The hand lever of an outdoor switch must be held, and padlocked, at both ends of its 130° stroke. A spring-loaded pin does the holding; this part guides the pin and takes the padlock. Positions count from the lever's axis, and sideways from the near face of the lever's disc.

- The pin is 9.7 mm thick and parallel to the axis, 105 mm in front of it at the same height. It enters the disc, which is 9.53 mm thick.
- The pin's spring and travel stop need 41.5 mm of free length between its guides.
- The disc offers a padlock hole at radius 98: 17° below the pin with the switch closed, 17° above it with the switch open. Shackles are up to 8 mm.
- The part mounts on a steel post whose flat front face lies 64 mm in front of the axis, from 1 to 100 mm beside the disc.
- Someone may pull the held lever with 300 N at 450 mm: 300 x 450 / 105 = 1.3 kN on the pin.
- 300 a year.

The pin sticks out sideways into the disc, so it needs two guides well apart and one of them close to the disc. A U folded from 3.04 mm steel gives both. It is 48 mm wide, and its near leg stands 2 mm from the disc.

The load acts 8.3 mm beyond the middle of the near leg, and the legs are 45 mm apart. The near leg therefore carries 1.3 x (1 + 8.3 / 45) = 1.5 kN, which is about 50 MPa on the wall of its hole. The 42 mm between the legs holds the spring and the travel stop.

The pin holes are 10 mm, which leaves 0.3 mm of play. The 9 mm padlock holes lie at radius 98, 17° to either side of the pin, so one bracket locks both positions. The height of 84 mm leaves metal around them.

All holes are laser-cut before folding. The web is welded flat to the post and coated with it.

CAD program (OpenSCAD, mm):

```openscad
// Index bracket.
// From the lever's axis, X runs to the front and Y up. Z runs sideways from the
// outer face of the far leg toward the disc, whose near face lies at Z = 50.

$fn = 96;

SHEET = 3.04;
BEND_R = 3.2;  // inside the bend
INNER_Y = 1650;
HANDLE_Y = INNER_Y - 64;
INDEX_R = 105;
INDEX_W = 48;
INDEX_H = 84;
INDEX_HOLE = 10;
// padlock holes: to either side of the pin, and nearer the lever's axis
PADLOCK_R = 98;
PADLOCK_ANGLE = 17;
PADLOCK_HOLE = 9;
INDEX_TIP = INDEX_R + 15;
back = INNER_Y - HANDLE_Y;
eps = 0.01;

// Area within one face of the folded sheet, with radius r at the bends.
module within_face(r, tip) {
    centre = BEND_R + SHEET;
    inset = centre - r;
    hull() {
        for (z = [centre, INDEX_W - centre])
            translate([back + centre, z])
                circle(r);
        translate([tip - 1, inset])
            square([1, INDEX_W - 2 * inset]);
    }
}

// Section of the folded sheet.
module folded() {
    difference() {
        within_face(BEND_R + SHEET, INDEX_TIP);
        within_face(BEND_R, INDEX_TIP + eps);
    }
}

module hole(d) {
    translate([0, 0, -eps])
        cylinder(d = d, h = INDEX_W + 2 * eps);
}

difference() {
    rotate([90, 0, 0])
        linear_extrude(INDEX_H, center = true)
            folded();

    translate([INDEX_R, 0, 0])
        hole(INDEX_HOLE);

    for (side = [-1, 1])
        rotate([0, 0, side * PADLOCK_ANGLE])
            translate([PADLOCK_R, 0, 0])
                hole(PADLOCK_HOLE);
}
```
